The lower bay of a packing machine needs a floor at its left side, which carries the vacuum gear. Datum: middle of the machine, x right, y rear, in mm.

- It lies on slotted 40 mm bearers along y at x = −620, −300 and 85.
- Room: x from −660 to 101, y ±710.
- Equipment is fixed with M5 screws turned from above:
  - pump, 30 kg, middle at (−315, −595): x −391 and −202, y −691 and −499
  - filter: x −259, y −357 and −267
  - air carriage, 400 N along y: x −270 and −50, y 160 and 520
  - receiver, 6 kg: x −588 and −372, y −170 and 43
- An exhaust silencer with an M22 mount passes through at (−580, −545).
- One fitter lifts it in: 12 kg at most.
- 12 a year.

The floor spans bearers up to 385 mm apart and must stay under 12 kg. A 3 mm sheet of 5052, 756 × 1,412 mm, weighs 8.6 kg; the same in steel would be 25 kg. The heavy pump's middle is only 15 mm from the bearer at x = −300, so the sheet mostly spreads its load.

Laser cutting makes the outline and every hole in one set-up, with no tooling for 12 a year. Twelve 5.5 mm holes over the bearers' slots take the floor's own screws.

Three millimetres hold fewer than four turns of an M5 thread. The 14 equipment holes are therefore 6.4 mm, for nuts pressed in from below, and the screws can be turned from above. The silencer gets a 22.3 mm hole.

The sheet stops 4 mm short of its limits at left, front and rear, and 1 mm short of its neighbour, so it drops in without fitting.

CAD program (CadQuery, mm):

```python
"""Left floor."""

import cadquery as cq

FLOOR_T = 3
CLEAR = {3: 3.4, 4: 4.5, 5: 5.5, 6: 6.6, 8: 9}
CLINCH = {3: (4.2, 6.3, 1.5), 4: (5.4, 7.9, 2), 5: (6.4, 8.7, 2)}  # self-clinching nuts: hole, body and height


def pm(a, middle=0):
    return (middle - a, middle + a)


def grid(xs, ys):
    return [(x, y) for x in xs for y in ys]


def shift(points, x=0, y=0):
    return [(p[0] + x, p[1] + y) for p in points]


FLOOR_X = 656
FLOOR_Y = 706
FLOOR_SEAMS = (100, 360)
FLOOR_SCREWS = (
    grid((-620, 85, 620), (-670, -275, 0, 275, 670))
    + grid((170, 400), pm(670))
    + grid((345,), (-560, 0, 560))
    + grid((-300,), (-470, 60))
)
PUMP_AT = (-315, -595)
PUMP_SIZE = (400, 160, 388)
STRAP_XS = (-76, 113)
STRAP_BOLTS = grid(STRAP_XS, pm(PUMP_SIZE[1] / 2 + 16))
FILTER_AT, FILTER_BOLTS, EXHAUST_AT = (-201, -312), grid((-58,), pm(45)), (-580, -545)
RECEIVER_AT = (-480, 0)
SADDLE_YS = (-170, 43)
SADDLE_FEET = grid(pm(108), SADDLE_YS)
SERVICE_AT = (-160, 420)
SERVICE_BOLTS = grid(pm(110), (-260, 100))


def floor_threads():
    places = [
        (PUMP_AT, STRAP_BOLTS),
        (FILTER_AT, FILTER_BOLTS),
        (SERVICE_AT, SERVICE_BOLTS),
        (RECEIVER_AT, SADDLE_FEET),
    ]
    return [p for at, points in places for p in shift(points, *at)]


PANEL_HOLE = 22.3
x0 = -FLOOR_X
x1 = FLOOR_SEAMS[0]
nuts = floor_threads()
ports = [EXHAUST_AT]

result = (
    cq.Workplane("XY")
    .box(x1 - x0, 2 * FLOOR_Y, FLOOR_T, centered=(False, True, False))
    .translate((x0, 0, -FLOOR_T))
    .faces(">Z")
    .workplane(origin=(0, 0, 0))
    .pushPoints([(x, y) for x, y in FLOOR_SCREWS if x0 < x < x1])
    .hole(CLEAR[5])
    .pushPoints(nuts)
    .hole(CLINCH[5][0])
    .pushPoints(ports)
    .hole(PANEL_HOLE)
)
```
